- Drops into a notched disc to keep a raised spray arm up when there is no air.
- Distances are from the disc's shaft centre, along the pin. Disc rim: 40 mm. Notch: 16.4 mm wide, floor at 29 mm.
- Two bushes of 16 mm bore guide the pin from 42.4 to 82.4 mm.
- A small spring-return cylinder moves it 15 mm. The cylinder's rod ends at 83.4 mm when the pin is in, and has an M8 thread 14 mm deep.
- Side load from the disc: 2.4 kN at rest; 13 kN if the arm is driven down while locked.
- It must find the notch unaided, and be clear of the rim when drawn.
- Agent mist, no regular greasing. 200 a year.

With the rod's end at 83.4 mm and the notch's floor at 29 mm, a body 53 mm long stops 1.4 mm short of the floor. Drawn back 15 mm, it clears the rim by 5.4 mm.

The diameter is ground to 15.9 mm, which leaves 0.1 mm in the bushes and 0.5 mm in the notch. The nose tapers to 13 mm over its last 2 mm, so the pin enters even when the disc is a little off.

The load acts about 6 mm outside the bushes. In the worst case, 13,000 N × 6.2 mm on 395 mm³ is 204 MPa.

Mist would rust a carbon steel pin into its bushes, so it is turned from stainless 420, which can also be hardened. Induction hardening to 50 HRC covers the bearing length and leaves the M8 stud tough. An undercut behind the stud's thread lets the shoulder seat squarely on the rod.

The model, in FreeCAD:

```python
"""Lock pin. z = 0 is the tip of its nose, 30.4 mm from the disc's shaft centre when the pin is in; z runs away from the shaft."""

import FreeCAD as App
import Part
from FreeCAD import Vector

M8 = (8, 1.25)
LEAD_IN = 0.5
PIN_D = 16
PIN_L = 53
PIN_STUD = 12
PIN_PLAY = 0.1
PIN = [(PIN_D - 3, 0), (PIN_D - PIN_PLAY, 2), (PIN_D - PIN_PLAY, PIN_L - LEAD_IN), (PIN_D - 1, PIN_L), (6, PIN_L), (6, PIN_L + 2.5),
       (M8[0], PIN_L + 2.5), (M8[0], PIN_L + PIN_STUD - 1), (6, PIN_L + PIN_STUD)]


def spin(outside):
    """Revolves an outline of (diameter, z) about Z."""
    inside = [(0, outside[0][1]), (0, outside[-1][1])]
    points = [Vector(d / 2, 0, z) for d, z in outside + inside[::-1]]
    half = Part.Face(Part.makePolygon(points + points[:1]))
    return half.revolve(Vector(0, 0, 0), Vector(0, 0, 1), 360)


result = spin(PIN)
Part.show(result)
```
